Needed: 1,200 rods a year that link a driven eye to the soft tip of a syringe plunger. Heights are from the eye's top face.

- Eye: M3 thread, 5.5 mm deep, locked with adhesive.
- A guide with a 5.3 mm bore surrounds the rod and slides along it.
- A steel backing disc with a 4.3 mm hole occupies 72 to 74.5 mm and must be carried against the liquid's push.
- PTFE tip: back at 74.5 mm, bore 3.9 mm and 8 mm deep. It has three inner recesses, 4.3 mm across and 1.3 mm long, starting 1.2, 3.7 and 6.2 mm from its back.
- The tip is pushed on once by hand, and may turn but not slide along.
- Loads: 150 N push, 31 N pull.
- Acid media and bleach.

Bright 316 bar of 5 mm serves as it comes, so only the two ends are turned. It slides in the guide with 0.3 mm of play, and at 72 mm length its elastic buckling load, 11 kN, is far above the 150 N push.

At the lower end an M3 stud, 4.5 mm long with a relief neck, draws the rod's shoulder against the eye. Push passes through that shoulder and not through the thread.

At 72 mm the bar steps down to 4.2 mm. The disc rests on this step and takes the tip's push.

Above it, three barbs of 4.2 mm stand on a 3.8 mm core. They are 0.15 mm a side larger than the tip's bore, little enough for PTFE to spring back. A pull of 31 N over their 5.7 mm² of overlap is 5.4 MPa. Round barbs hold lengthwise yet let the tip turn, so twisting the barrel cannot screw it off.

The part in FreeCAD (millimetres):

```python
"""Plunger rod. A stud for the eye below; a collar for the disc and three barbs for the tip above."""

import FreeCAD as App
import Part
from FreeCAD import Vector

PIN_Z = 172.5
TIP_Z = 257
BARBS, BARB_D, BARB_NECK_D, BARB_LAND, BARB_L = (1.2, 3.7, 6.2), 4.2, 3.8, 0.3, 1.2  # BARBS: their backs, from the tip's
DISC_T = 2.5
EYE_H = 14
EYE_BELOW = 4
ROD_D, ROD_Z = 5, PIN_Z - EYE_BELOW + EYE_H
ROD_L = TIP_Z - DISC_T - ROD_Z
ROD_STUD, NECK_D, NECK_L = 4.5, 2.3, 1.3  # M3 into the eye, under thread lock, with its relief


def half_section(corners):
    """The face of a turned piece, from its (radius, z) corners."""
    points = [Vector(r, 0, z) for r, z in corners]
    return Part.Face(Part.makePolygon(points + points[:1]))


def stud_corners(length):
    """(radius, distance from the shoulder) along an M3 stud with its relief."""
    return [(NECK_D / 2, 0), (NECK_D / 2, NECK_L), (1.5, NECK_L), (1.5, length - 0.35), (1.15, length), (0, length)]


BARB_BACKS = [ROD_L + DISC_T + z for z in BARBS]
COLLAR_END, ROD_END = BARB_BACKS[0] - NECK_L, BARB_BACKS[-1] + BARB_L

neck, crest = BARB_NECK_D / 2, BARB_D / 2
lower = [(r, -z) for r, z in reversed(stud_corners(ROD_STUD))]
barbs = [corner for z in BARB_BACKS for corner in ((neck, z), (crest, z), (crest, z + BARB_LAND), (neck, z + BARB_L))]
section = half_section([*lower, (ROD_D / 2, 0), (ROD_D / 2, ROD_L), (crest, ROD_L), (crest, COLLAR_END), (neck, COLLAR_END), *barbs, (0, ROD_END)])
rod = section.revolve(Vector(0, 0, 0), Vector(0, 0, 1), 360)

result = rod
Part.show(result)
```
